When a robot is moved by fork truck, two of these plates, one on each side, hang its foot from the forks; 600 are needed a year. Take the robot's upright axis as origin, with x pointing outward. The plate lies on flat pads of the foot, which have M20 threads at (372, ±248) mm. It carries two steel hoops for the fork, 220 mm wide along x and 70 mm long, centred at (520, ±165). The foot's body rises inside a radius of 345 mm, and M24 floor bolts stand at (372, ±300). The robot without its lifting gear weighs 11.2 kN, shared by both plates, and a jolt may double that.

The fork lifts 148 mm outside the screws, so the plate works in bending. It is laser-cut from 20 mm S355, which welds well to the hoops.

Two ears reach inward to the screws. Each carries 2.8 kN. At the 22 mm screw hole the ear is 98 mm wide, so 76 mm remain, with a section modulus of 76 × 20² / 6 = 5,070 mm³. Twice the load gives 2 × 2,800 × 148 / 5,070 = 163 MPa, under half of the steel's yield strength.

The ears end at y = ±274, 26 mm from the floor bolts' axes. Between them the inner edge stays at x = 395, clear of the foot's body. Outside, the plate runs to x = 638, past the hoops, which leaves a ledge for the welds. All corners are rounded.

The model, in CadQuery:

```python
"""Pocket plate."""

import cadquery as cq

CLEARANCE = {3: 3.4, 4: 4.5, 5: 5.5, 6: 6.6, 8: 9, 10: 11, 12: 13.5, 16: 17.5, 20: 22, 24: 26}


def mirrored(half):
    """An outline from its half above the x axis."""
    return [*half, *[(x, -y, *corner) for x, y, *corner in reversed(half) if y]]


POCKET_SPOTS = [(372, 248), (372, -248)]
POCKET_PLATE_T = 20  # its ears bear the robot's weight twice over at 160 MPa
POCKET_PLATE = mirrored([(638, 212, 10), (440, 212, 20), (412, 274, 15), (346, 274, 10), (346, 205, 15), (395, 150, 20)])  # x, y, corner radius

plate = cq.Workplane("XY").polyline([(x, y) for x, y, _ in POCKET_PLATE]).close().extrude(POCKET_PLATE_T)
for x, y, radius in POCKET_PLATE:
    plate = plate.edges(cq.selectors.NearestToPointSelector((x, y, POCKET_PLATE_T / 2))).fillet(radius)

result = (
    plate.faces(">Z")
    .workplane(origin=(0, 0, 0))
    .pushPoints(POCKET_SPOTS)
    .hole(CLEARANCE[20])
)
```
